This plate ties one wheel drive to the side of a robot's frame. The datum is the wheel axle. Seen from outside, the robot's front is to the right.

- Two level 20 mm slotted rails lie behind the plate, centred 45 mm below and 65 mm above the axle. They run from 80 mm ahead of it to 330 mm behind, and take M5 nuts anywhere.
- Inside: a gearbox with a 50 mm pilot, 3 mm long, and four M5 threads on a 70 mm circle at 45 degrees.
- Outside: a bearing housing with a 49.97 mm spigot, 4.5 mm long, and four M6 threads at ±37 mm, 17 mm below and 44 mm above the axle. Its screws come from inside.
- A 4 mm cross wall is sealed against the inner face, 145 to 149 mm behind the axle.

The wheel brings 650 N upward, 95 mm outside the rails, and 40 N m of torque. Road spray reaches it. Ten a year.

Gearbox and bearing housing must share one axis, so both centre in a single 50 mm bore through the plate. I use 8 mm 6061-T6: the 3 mm pilot and the 4.5 mm spigot fit in it end to end with 0.5 mm between them.

The plate covers both rails, 410 x 130 mm. Six M5 screws hold it, at 68 mm ahead, 68 mm behind and 312 mm behind the axle. The wheel's 62 N m, over rails 110 mm apart, pulls the lower row with 560 N, mostly on the two screws beside the axle.

The blank is laser-cut, then milled. Three pockets, 6 mm deep, lie between the rails, where no rail bears, and save 0.4 kg. The area round the axle keeps its full thickness. So does a 13 mm rib, 140 to 153 mm behind the axle, which gives the cross wall a flat land. The gearbox screws are countersunk in the outer face, so the housing can lie flat over them.

The part in CadQuery (millimetres):

```python
"""Left drive plate."""

import math
import cadquery as cq


def pair(x, y=0):
    """A point and its mirror image across x = 0."""
    return [(x, y), (-x, y)]


def ring(diameter, count, start=0):
    """Points evenly spaced on a circle."""
    turns = [math.radians(start + 360 * k / count) for k in range(count)]
    return [(diameter / 2 * math.cos(t), diameter / 2 * math.sin(t)) for t in turns]


CLEAR = {3: 3.4, 4: 4.5, 5: 5.5, 6: 6.6, 8: 9}
SUNK_HEAD = {5: (11.2, 3)}
LEAD_IN = 0.5
PROFILE = 20
FRONT = -100
REAR = 350
BODY_L, MIDDLE = REAR - FRONT, (FRONT + REAR) / 2
SIDE_L = BODY_L - 2 * PROFILE
FLOOR_Z, FLOOR_T = 100, 5
BASE_Z = FLOOR_Z + FLOOR_T
SHELF_Z = 235
BOTTOM_RAIL = BASE_Z + PROFILE / 2
LOWER_RAIL = SHELF_Z - PROFILE / 2
SILL_Z = BASE_Z + PROFILE
AXLE_Z = 160
PLATE_T = 8
PLATE_SCREWS = [(y, z - AXLE_Z) for z in (BOTTOM_RAIL, LOWER_RAIL) for y in (-68, 68, 312)]
PLATE_BORE_D, PLATE_BORE = 10.5, 1  # spot faces: the heads stand proud
PLATE_POCKETS, PLATE_POCKET_R, PLATE_POCKET_DEPTH = [(170, 238), (92, 94), (28, -61)], 10, 6  # length and middle; the cross wall meets the rib between the first two
PLATE_POCKET_H, PLATE_MIDDLE = SHELF_Z - PROFILE - SILL_Z, (SHELF_Z + BASE_Z) / 2 - AXLE_Z
GEAR_PILOT = 50
GEAR_SCREWS = ring(70, 4, 45)
HOUSING_SCREWS = pair(37, -17) + pair(37, 44)


def slab(length, width, height, radius, at):
    """A rectangle with round corners, extruded up from z = 0."""
    return (
        cq.Workplane("XY")
        .box(length, width, height, centered=(True, True, False))
        .edges("|Z")
        .fillet(radius)
        .translate((at[0], at[1], 0))
    )


def make_right_drive_plate():
    """x runs to the rear from the axle."""
    plate = slab(SIDE_L, SHELF_Z - BASE_Z, PLATE_T, 5, (MIDDLE, PLATE_MIDDLE))
    for length, middle in PLATE_POCKETS:
        plate = plate.cut(slab(length, PLATE_POCKET_H, PLATE_POCKET_DEPTH, PLATE_POCKET_R, (middle, PLATE_MIDDLE)))
    return (
        plate.copyWorkplane(cq.Workplane("XY", origin=(0, 0, PLATE_T)))
        .pushPoints([(0, 0)])
        .cskHole(GEAR_PILOT, GEAR_PILOT + 2 * LEAD_IN, 90)
        .pushPoints(HOUSING_SCREWS)
        .hole(CLEAR[6])
        .pushPoints(GEAR_SCREWS)
        .cskHole(CLEAR[5], SUNK_HEAD[5][0] + 0.4, 90)
        .pushPoints(PLATE_SCREWS)
        .cboreHole(CLEAR[5], PLATE_BORE_D, PLATE_BORE)
    )


result = make_right_drive_plate().mirror("YZ")
```
